- A decorative ear for each side of a toy robot's head: a round disc on a bar along the temple.
- x points outward from the head's middle on the ear axis, y to the rear, z up.
- The head's side wall lies between x 29.0 and 30.7 up to 2.7 mm above and below the axis; beyond that it curves inward, with an outside radius of 14.8 mm. Two shells meet at z 0 and close round the ear.
- Opening in the wall: a 17.3 mm round hole on the axis, and a slot 5.7 mm high from the front edge to a round end at y 21.6.
- Inside, ribs with their faces at x 27.65 run up and down from 1 mm off the seam, at y −12.25 and y 13.5.
- No working load, but fingers will pick at it and it must not come out. No loose fasteners.
- Both sides together: 200,000 a year.

The shells close round the ear, so it can be trapped with no screw or cement. Two tabs, 1.2 mm thick, lie between the wall's inside at x 29.0 and the ribs at x 27.65. They reach 1.3 mm above and below the bar, so the ear cannot be pulled out through its slot.

I keep the piece symmetrical about the seam. Turned half round the y axis, it fits the other side of the head, and one ABS moulding serves both.

The disc is 17.2 mm across and tapers to about 15 mm at x 33, so it stands 2.3 mm proud at the height of the axis. There its edge slopes and is rounded, which gives fingers little to grip. At the disc's top and bottom the wall has curved 1.2 mm inward, so the disc stands 3.5 mm proud and shows 1.2 mm of upright rim under the slope. A fingernail can catch on that rim, and it is the tabs that must hold the ear against it. From behind it is cored to leave 1.5 mm at the face, because a solid disc over 5 mm thick would sink.

The bar is 5.6 mm high and 1.3 mm thick, lies 0.5 mm below the head's side, and climbs in a ramp to the disc.

The model, in CadQuery:

```python
"""Ear."""

import math
import cadquery as cq

WALL = 1.5
RIB = 1.2
HEAD_HALF = 30.7
EAR_D, EAR_FACE, EAR_SLOPE = 17.2, 33, 24
EAR_TABS = [(-14.5, -10), (10, 17)]  # from y to y, behind the shells
BAR_H, BAR_BACK, BAR_FACE, BAR_FRONT, BAR_END = 5.6, 28.9, 30.2, -20.6, 21.5


def slope(angle):
    return math.tan(math.radians(angle))


def make_ear():
    back = BAR_BACK - RIB
    ear = (
        cq.Workplane("XY")
        .polyline([
            (back, 0),
            (back, EAR_D / 2),
            (HEAD_HALF, EAR_D / 2),
            (EAR_FACE, EAR_D / 2 - (EAR_FACE - HEAD_HALF) * slope(EAR_SLOPE)),
            (EAR_FACE, 0),
        ])
        .close()
        .revolve(360, (0, 0), (1, 0))
        .faces(">X").edges("%CIRCLE").fillet(0.4)
    )

    bar = (
        cq.Workplane("YZ").workplane(offset=BAR_BACK)
        .moveTo(BAR_FRONT, -BAR_H / 2)
        .lineTo(BAR_END - BAR_H / 2, -BAR_H / 2)
        .threePointArc((BAR_END, 0), (BAR_END - BAR_H / 2, BAR_H / 2))
        .lineTo(BAR_FRONT, BAR_H / 2)
        .close()
        .extrude(BAR_FACE - BAR_BACK)
    )
    # the bar climbs to the disc
    climb = (
        cq.Workplane("XY")
        .polyline([(BAR_BACK, -11), (BAR_FACE, -11), (EAR_FACE - 0.6, -7), (EAR_FACE - 0.6, 7), (BAR_FACE, 11), (BAR_BACK, 11)])
        .close()
        .extrude(BAR_H / 2, both=True)
    )
    ear = ear.union(bar).union(climb)

    for y0, y1 in EAR_TABS:
        tab = (
            cq.Workplane("YZ").workplane(offset=back)
            .center((y0 + y1) / 2, 0)
            .rect(y1 - y0, BAR_H + 2 * 1.3)
            .extrude(RIB)
        )
        ear = ear.union(tab)

    bore_r, bore_end = EAR_D / 2 - WALL, EAR_FACE - WALL
    bore = (
        cq.Workplane("XY")
        .polyline([(back, 0), (back, bore_r), (bore_end, bore_r - (bore_end - back) * slope(5)), (bore_end, 0)])
        .close()
        .revolve(360, (0, 0), (1, 0))
    )
    return ear.cut(bore)


result = make_ear()
```
